Needed: the large gear between a motor's pinion and the hollow reducer that turns a heavy robot arm on its base. Heights count from the end face of the reducer's input, upward.

- The input is a hollow shaft, 144 mm outside and 84 inside, with six M8 threads on a 122 circle. It must centre the gear.
- Pinion: module 2.5, 28 teeth, 160 mm from the axis, with teeth from -5 to +27. Ratio 28 to 100.
- A steady tube, 79.9 mm across, passes through the middle. A bearing 80 x 100 x 10 on it, from +15 to +25, supports the gear.
- Room: 135 mm radius. Screw heads on a 232 circle below reach up to -4; a cover lies at +30.
- Motor torque 88 N m at peak, both ways; 840 rpm at the gear.
- It runs in grease. 300 a year.

One hundred teeth of module 2.5 give the 160 mm centre distance and a tip diameter of 255, which clears the room by 7.5 mm.

The peak tooth force is 88 / 0.035 = 2,500 N. On a 28 mm face that is 2,500 / (28 x 2.5) = 36 MPa before the tooth-form factor, so bending is mild. Wear under reversing load decides for case-hardened 16MnCr5. The blank is turned and drilled, then hobbed and hardened.

The gear runs from -3 to +25: 1 mm above the screw heads, and inside the pinion's width at both ends. A recess 3 mm deep and 144.04 across drops over the input and centres it. At the top a 99.99 mm seat holds the bearing's outer ring, 0.01 tight. Both are ground after hardening, because they set how true the teeth run. The bore between them is 94, clear of the tube. Six M8 heads are sunk 9 mm, below the face.

CAD program (CadQuery, mm):

```python
"""Centre gear. Here z counts from the floor under the robot, upward: the end face of the reducer's input lies at z = 346."""

import math
import cadquery as cq

CLEARANCE = {3: 3.4, 4: 4.5, 5: 5.5, 6: 6.6, 8: 9, 10: 11, 12: 13.5, 16: 17.5}  # ISO 273 medium
COUNTERBORE = {5: 10, 6: 11, 8: 15, 10: 18, 12: 20, 16: 26}
EDGE_BREAK = 0.5
SNUG = 0.01


def polar(r, angle):
    return r * math.cos(math.radians(angle)), r * math.sin(math.radians(angle))


MODULE, COUNT = 2.5, 100
START, END = 343, 371
TIP = MODULE * (COUNT + 2)
BACKLASH = 0.02


def half_tooth(module, count, r, backlash):
    """Half the angle that an involute tooth of 20 degrees takes at radius r."""
    pitch, angle = module * count / 2, math.radians(20)
    there = math.acos(min(1, pitch * math.cos(angle) / r))
    return math.degrees((math.pi * module / 2 - backlash) / (2 * pitch) + math.tan(angle) - angle - math.tan(there) + there)


def tooth_gaps(m, count, start, end):
    """The gaps of a hobbed spur gear; a tooth stands on +x."""
    pitch = m * count / 2
    radii = [pitch - 0.75 * m, pitch + 0.1 * m, pitch + 1.1 * m]
    flank = [polar(r, half_tooth(m, count, r, BACKLASH * m) - 180 / count) for r in radii]
    root = (pitch - 1.25 * m, flank[0][1] * 0.35)
    fillet_mid = (pitch - 1.1 * m, flank[0][1] * 0.8)

    def opposite(p):
        return p[0], -p[1]

    gap = (
        cq.Workplane("XY", origin=(0, 0, start))
        .moveTo(*root)
        .threePointArc(fillet_mid, flank[0])
        .threePointArc(flank[1], flank[2])
        .lineTo(*opposite(flank[2]))
        .threePointArc(opposite(flank[1]), opposite(flank[0]))
        .threePointArc(opposite(fillet_mid), opposite(root))
        .close()
        .extrude(end - start)
        .val()
    )
    return (
        cq.Workplane("XY")
        .polarArray(0, 180 / count, 360, count)
        .eachpoint(lambda place: gap.moved(place))
    )


# half section of (radius, height), with every standing edge broken
c = EDGE_BREAK
outer, recess, bore, seat = TIP / 2, 144.04 / 2, 94 / 2, (100 - SNUG) / 2
section = [
    (outer - c, START), (outer, START + c),
    (outer, END - c), (outer - c, END),
    (seat + c, END), (seat, END - c),
    (seat, 361), (bore + c, 361), (bore, 361 - c),
    (bore, 346 + c), (bore + c, 346),
    (recess, 346), (recess, START + c), (recess + c, START),
]

gear = (
    cq.Workplane("XZ")
    .polyline(section)
    .close()
    .revolve(360, (0, 0, 0), (0, 1, 0))
    .faces(">Z")
    .workplane(origin=(0, 0, END))
    .polarArray(61, 0, 360, 6)
    .cboreHole(CLEARANCE[8], COUNTERBORE[8], 9)
)

result = gear.cut(tooth_gaps(MODULE, COUNT, START, END))
```
